- Left or right wall of a hopper that funnels fruit onto two rollers and lifts off for washing. Datum: middle of the frame's top; x toward this wall, y along the shafts, z up.
- End walls: inner faces at y = ±52.5 up to z = 38, leaning out to ±139 at z = 178, upright to 186. Their flanges wrap outside this wall, with 4.5 mm holes at (86.6, ±58.6, 61.6) and (142.3, ±120.8, 162.2). Low down they have holes at (68, ±52.5, 7).
- The throat needs its inner face at x = 73.5, the rim at 151.
- Frame: a flat tube top at z = 0, from x = 74 to 99. On it a pad, 18 x 40 x 5 mm, is centred at x = 90.
- Two spring clamps press down with about 115 N each at x = 77, y = ±12.
- A 3 mm comb is screwed inside with M4 at (79.3, ±30, 48.5).
- Acid juice, hosing. 20,000 a year.

The wall must seal the corners, stand on the frame and find its own place there. Folded from 0.8 mm stainless 304, it does all three as one piece.

Below the funnel an upright skirt runs down to the tube, then turns outward into a ledge 68 mm long, which reaches x = 86. The clamps press on this ledge. A notch in it fits round the pad with 0.3 mm of play on each side along the shafts, where the rollers need the hopper true, and 1 mm across them.

Tabs 10 mm wide, folded from the skirt's ends, lie against the end walls, close the throat's corners and take the low screws. Each tab stops 1 mm below the knee, clear of the bend there. The upright lip ends in a 4 mm hem, which hides its cut edge from the hand.

It is blanked and pierced in one die, folded on a brake and polished.

The part in CadQuery (millimetres):

```python
"""Side wall. Its tabs close the corners of the throat. Its ledge lies on the cross tube under the clamps, and a notch locates it on the pad."""

from math import atan, cos, degrees, radians, sin, tan
import cadquery as cq

M4_HOLE = 4.5
CROSS_W, CROSS_X = 25, 86.5
PAD_W = 18
PAD_L = 40
PAD_R = 2.5
PAD_X = CROSS_X + (CROSS_W - PAD_W) / 2
RIM_X, RIM_Y, RIM_Z, LIP = 151, 139, 186, 8
THROAT_X = 73.5
THROAT_Y = 52.5
KNEE_Z = 38
SHEET, HEM = 0.8, 4
LIP_LAP = 0.7  # the lips run on past their panels, and meet at the corners
BEND_RELIEF = 1
CORNER_SCREW_IN, CORNER_SCREWS_UP = 8.5, (27, 142)
EAR_X = 68
EAR_Z = 7
TAB_LEG = 10
LEDGE_L, LEDGE_X = 68, 86
LEDGE_PLAY, LOCATING_PLAY = 1, 0.3  # on each side: across the shafts, and along them
FUNNEL_H = RIM_Z - LIP - KNEE_Z
END_LEAN = degrees(atan((RIM_Y - THROAT_Y) / FUNNEL_H))
SIDE_LEAN = degrees(atan((RIM_X - THROAT_X) / FUNNEL_H))
SIDE_SLOPE = cq.Location(
    cq.Plane(
        origin=(THROAT_X, 0, KNEE_Z),
        xDir=(0, 1, 0),
        normal=(cos(radians(SIDE_LEAN)), 0, -sin(radians(SIDE_LEAN))),
    )
)
SIDE_SPREAD = cos(radians(SIDE_LEAN)) * tan(radians(END_LEAN))
COMB_T = 3
COMB_SCREW_Y, COMB_SCREW_UP = 30, 12
SIDES = (-1, 1)
INSIDE = SIDE_SLOPE * cq.Location((0, 0, 0), (0, 180, 0))
CORNER_SCREWS = [
    INSIDE * cq.Location((s * (THROAT_Y + up * SIDE_SPREAD - CORNER_SCREW_IN), up, 0))
    for s in SIDES
    for up in CORNER_SCREWS_UP
]
COMB_SCREWS = [INSIDE * cq.Location((s * COMB_SCREW_Y, COMB_SCREW_UP, COMB_T)) for s in SIDES]
EAR_SCREWS = [cq.Location((EAR_X, s * (THROAT_Y - SHEET), EAR_Z), (s * 90, 0, 0)) for s in SIDES]


def set_back(angle, radius):
    """How far a bend begins before the sharp corner."""
    return radius * tan(radians(angle / 2))


def edge_of(plane, x, y, turn=0):
    """An edge of a sheet that lies on plane: x runs along the edge, y off the sheet, z through it."""
    return plane * cq.Location((x, y, 0), (0, 0, turn))


def bent(edge, angle, t, r):
    """Where the leg begins that is bent onto an edge, toward its +z if the angle is positive."""
    centre = cq.Location((0, 0, t + r if angle > 0 else -r))
    return edge * centre * cq.Location((0, 0, 0), (angle, 0, 0)) * centre.inverse


def flange(body, edge, length, angle, leg, t=SHEET, r=SHEET):
    """Bends a leg onto the body, and gives the body and the leg's far edge."""
    axis_z = t + r if angle > 0 else -r
    bend = (
        cq.Workplane(cq.Plane(edge * cq.Location((0, 0, 0), (90, 0, 0))))
        .rect(length, t, centered=(True, False))
        .revolve(abs(angle), (0, axis_z, 0), (1 if angle > 0 else -1, axis_z, 0))
    )
    start = bent(edge, angle, t, r)
    sheet = cq.Workplane(cq.Plane(start)).rect(length, leg, centered=(True, False)).extrude(t)
    return body.union(bend).union(sheet), edge_of(start, 0, leg)


def hopper_wall(slope, lean, half, spread, skirt_l, skirt_z):
    """Starts a wall: sloping panel, hemmed lip and upright skirt. Gives the wall, and the skirt's lower edge."""
    low = set_back(lean, 2 * SHEET)
    high = FUNNEL_H / cos(radians(lean)) - set_back(lean, SHEET)
    low_x, high_x = half + low * spread, half + high * spread
    body = (
        cq.Workplane(cq.Plane(slope))
        .polyline([(-low_x, low), (low_x, low), (high_x, high), (-high_x, high)])
        .close()
        .extrude(SHEET)
    )
    lip_l = 2 * (high_x + LIP_LAP)
    body, lip = flange(body, edge_of(slope, 0, high), lip_l, -lean, LIP - set_back(lean, SHEET) - 2 * SHEET)
    body, _ = flange(body, lip, lip_l, 180, HEM)
    return flange(body, edge_of(slope, 0, low, 180), skirt_l, lean, KNEE_Z - low - skirt_z)


half, tab = THROAT_Y - 2 * SHEET, KNEE_Z - 2 * SHEET - BEND_RELIEF
wall, skirt = hopper_wall(SIDE_SLOPE, SIDE_LEAN, THROAT_Y - SHEET, SIDE_SPREAD, 2 * half, 2 * SHEET)
wall, _ = flange(wall, skirt, LEDGE_L, 90, LEDGE_X - THROAT_X - 2 * SHEET)
notch = (
    cq.Workplane("XY", origin=(PAD_X, 0, 0))
    .box(PAD_W + 2 * LEDGE_PLAY, PAD_L + 2 * LOCATING_PLAY, SHEET, centered=(True, True, False))
    .edges("|Z")
    .fillet(PAD_R)
)
wall = wall.cut(notch)
for s in SIDES:
    wall, _ = flange(wall, edge_of(skirt, s * half, -tab / 2, -s * 90), tab, -90, TAB_LEG)
for screw in CORNER_SCREWS + COMB_SCREWS + EAR_SCREWS:
    wall = wall.cut(cq.Workplane(cq.Plane(screw)).circle(M4_HOLE / 2).extrude(-(COMB_T + 2 * SHEET)))

result = wall
```
